- Closes the lower end of a robot's lifting column and carries the wrist below it. Datum: the column's axis; x toward the beam, y to the rear.
- Column: steel tube 150 (x) by 200 (y), wall 4, corners R8.
- Wrist housing: same outline, M10 screws from below on 96 x 150, two 8 mm dowels at y = ±82. It must hang square to the column's rails.
- The wrist's motor, whose widest plug reaches 60 mm from the axis, enters the column from below on the axis.
- A switch cable rises at x = 27, y = 86.
- At the top of the travel, a buffer button of 25 mm strikes down at x = 97.5, y = -12 with 8 kN.
- Three 28 mm conduits hang in front of the column and must be kept off the gripper. The gripper's connectors turn past at a radius of 229 mm.
- 60 a year.

One flat plate can do all these jobs if its outline grows where needed. It is S235, laser-cut, welded to the tube, and only then faced square to the rail seats and drilled. The finished thickness is 13 mm.

The bore is 122 mm, so the motor passes with its plugs fitted, 1 mm clear at the widest one. Four M10 threads and two press-fit dowel holes take the wrist housing. A 13 mm hole passes the switch cable.

Toward the beam a tongue 60 wide reaches 36 mm out, under the whole button. The buffer acts 22.5 mm from the tube: 8000 x 22.5 / (60 x 13² / 6) = 107 N/mm², safe for S235.

In front, a shelf reaches 78 mm beyond the tube and holds the conduits away. Its R55 corners keep it within 180 mm of the axis, so the connectors pass with almost 50 mm to spare.

The model, in OpenSCAD:

```openscad
// Foot plate. Its shelf keeps the conduits off the gripper, and is rounded so that their hoods pass it as the wrist turns; its tongue meets the lower buffer.

$fn = 192;
eps = 0.01;

function corners(dx, dy, x = 0, y = 0) =
    [for (i = [-1, 1], j = [-1, 1]) [x + i * dx / 2, y + j * dy / 2]];

DOWEL_D = 8;
DOWEL_PRESS = 0.03;
DOWEL_BORE = DOWEL_D - DOWEL_PRESS;  // reamed, in the piece that keeps the dowel
STOP_Y = -12;
COLUMN_X = 150;
COLUMN_Y = 200;
COLUMN_R = 8;
FOOT_T = 13;
FOOT_BORE = 122;
SHELF_X = -50;
SHELF_Y = -178;
SHELF_R = 55;
ANVIL_OUT = 36;  // the tongue, where the buffer meets it
TONGUE_W = 60;
WRIST_SCREWS = corners(96, 150);
WRIST_DOWELS = [[0, -82], [0, 82]];
SWITCH_WAY = [27, 86];  // its cable rises into the column
SWITCH_WAY_D = 13;

x = COLUMN_X / 2;
y = COLUMN_Y / 2;
front = STOP_Y - TONGUE_W / 2;
rear = STOP_Y + TONGUE_W / 2;

// A rectangle between two opposite corners, low and high, rounded by r.
module rounded(low, high, r) {
    offset(r = r)
        translate(low + [r, r])
            square(high - low - 2 * [r, r]);
}

module outline() {
    // fillets the inner corners, where the tongue and the shelf leave the plate
    offset(r = -COLUMN_R) offset(delta = COLUMN_R)
        union() {
            rounded([-x, -y], [x, y], COLUMN_R);
            rounded([0, front], [x + ANVIL_OUT, rear], COLUMN_R);
            rounded([SHELF_X, SHELF_Y], [x, 0], SHELF_R);
        }
}

module holes(d, points = [[0, 0]]) {
    for (p = points)
        translate([p[0], p[1], -eps])
            cylinder(d = d, h = FOOT_T + 2 * eps);
}

difference() {
    linear_extrude(FOOT_T) outline();
    holes(FOOT_BORE);
    holes(10, WRIST_SCREWS);
    holes(DOWEL_BORE, WRIST_DOWELS);
    holes(SWITCH_WAY_D, [SWITCH_WAY]);
}
```
